Part wanted: the fixed friction face of a small parking brake, at the lower end of a swivel housing.

Interfaces, from the swivel axis:

- The housing's end face is 94 mm across, with four M5 threads on an 81 mm circle.
- A 50 mm spindle turns through the middle. A lip seal, 68 mm outside, sits in the housing's end and should not be able to drop out.
- Two linings, 20 mm across, clamp from above and below with 680 N, centred 59 mm out.
- The caliper that carries them is closed from 74 mm outwards.

The linings stand 6 mm apart when the brake is off, and run close to both faces. Shims set the caliper's height to suit the part, but don't widen this gap. Use is indoors, with oil mist. Yearly need: 60.

The linings stand close to both faces, so flatness matters more than strength. A ring of 6 mm S355 is laser-cut, then ground on both sides to 5 mm, since cut plate alone may be bowed enough to drag. Zinc keeps rust off the faces.

The outside is 140 mm. The linings reach 69 mm from the axis, so the disc covers them by 1 mm and stays 4 mm inside the caliper's throat. The bore is 54 mm: 2 mm clear of the spindle all round, yet well under the seal's 68 mm, so the disc also keeps the seal in.

Four countersunk M5 screws hold it. Their heads end 46 mm from the axis and the linings begin at 49 mm, so the swept track is unbroken. The 5 mm thickness leaves 0.5 mm at each lining, and holds the full depth of the countersink, 2.9 mm.

The part in CadQuery (millimetres):

```python
"""Swivel disc, drawn upside down: z = 0 lies on the housing's end face, and z points down."""

import cadquery as cq

CLEAR = {4: 4.5, 5: 5.5, 6: 6.6, 8: 9, 10: 11, 12: 13.5, 16: 18}
DISC_T = 5
SWIVEL_SHAFT = 50
SWIVEL_DISC_D, SWIVEL_DISC_PCD = 140, 81
SINK_D = 11.3  # for ISO 10642 M5

result = (
    cq.Workplane("XY")
    .circle(SWIVEL_DISC_D / 2)
    .circle((SWIVEL_SHAFT + 4) / 2)
    .extrude(DISC_T)
    .copyWorkplane(cq.Workplane("XY", origin=(0, 0, DISC_T)))
    .polarArray(SWIVEL_DISC_PCD / 2, 45, 360, 4)
    .cskHole(CLEAR[5], SINK_D, 90)
)
```
